A link is needed to keep a robot's elbow plate level while the upper arm swings. Its two pivots are 130 apart. Sideways positions count from the inner face of the housing cheek beside its lower end.

- Pivots: flanged bearings, 4 × 9 × 4, flange 10.3 × 1, held in this part. Screws with heads 7 wide and 1.5 high pass through them.
- Lower end: turns on a block whose face is at 6.5, with a 0.5 shim. Nothing may touch the cheek at 0.
- Upper end: turns on the elbow plate, whose face is at −1.5, with a 1.0 spacer.
- The rear edge presses the home switch's lever 21 from the lower pivot.
- A fixed 5 mm pin stops the same edge at 26.

Levelling pulls it with about 26 N. If the shoulder motor drives into the stop, its 4.9 N m arrives here. Indoor use with rough handling; 400 a year.

The stop sets the width, not the levelling pull. At 4.9 N m the pin pushes with 4.9 / 0.026 = 188 N and the upper pivot with 38 N. Bending at the pin is 38 × 104 = 3.9 N m. A bar 7 wide and 4.5 thick sees 3920 / 36.75 = 107 MPa, well under the yield of 6061-T6.

The thickness comes from the pivots. Each bearing sinks in by 3 and the screw's head takes the other 1.5, so the head ends flush with the bar. That leaves 0.5 to the cheek. The lower flange lies on the face toward the block, the upper one on the opposite face, toward the plate.

I mill it from flat bar. Eyes of 6.5 radius leave 2 mm round the 8.992 bearing bores, chamfered on both faces. The fillets end within 8 mm of the pivot, so switch and stop meet a straight edge. White paint finishes it, with the bores masked: a film of 0.05 would take 0.1 off their diameter and keep the bearings out.

The model, in CadQuery:

```python
"""Rear rod. The lower pivot is the origin, the upper one lies along +X, and the rear edge faces -Y.
Z = 0 is the face toward the cheek, 0.5 from it; Z rises toward the block."""

import cadquery as cq


def seat(bearing):
    return bearing[1] - SEAT_PRESS


UPPER_ARM = 130
LEAD = 0.3  # chamfer at the bearing bores
F684 = (4, 9, 4, 10.3, 1)
SEAT_PRESS = 0.008
REAR_ROD_W = 7
REAR_EYE = 6.5
ROD_T = 4.5
ROD_FILLET = 5

length = UPPER_ARM
width = REAR_ROD_W
thickness = ROD_T
pivots = [(0, 0), (length, 0)]

eyes = cq.Workplane("XY").pushPoints(pivots).circle(REAR_EYE).extrude(thickness)

result = (
    cq.Workplane("XY")
    .center(length / 2, 0)
    .rect(length, width)
    .extrude(thickness)
    .union(eyes)
    .edges("|Z")
    .edges(">Y or <Y")
    .fillet(ROD_FILLET)
    .faces(">Z")
    .workplane(origin=(0, 0, 0))
    .pushPoints(pivots)
    .hole(seat(F684))
    .edges("%CIRCLE")
    .edges(cq.selectors.RadiusNthSelector(0))
    .chamfer(LEAD)
)
```
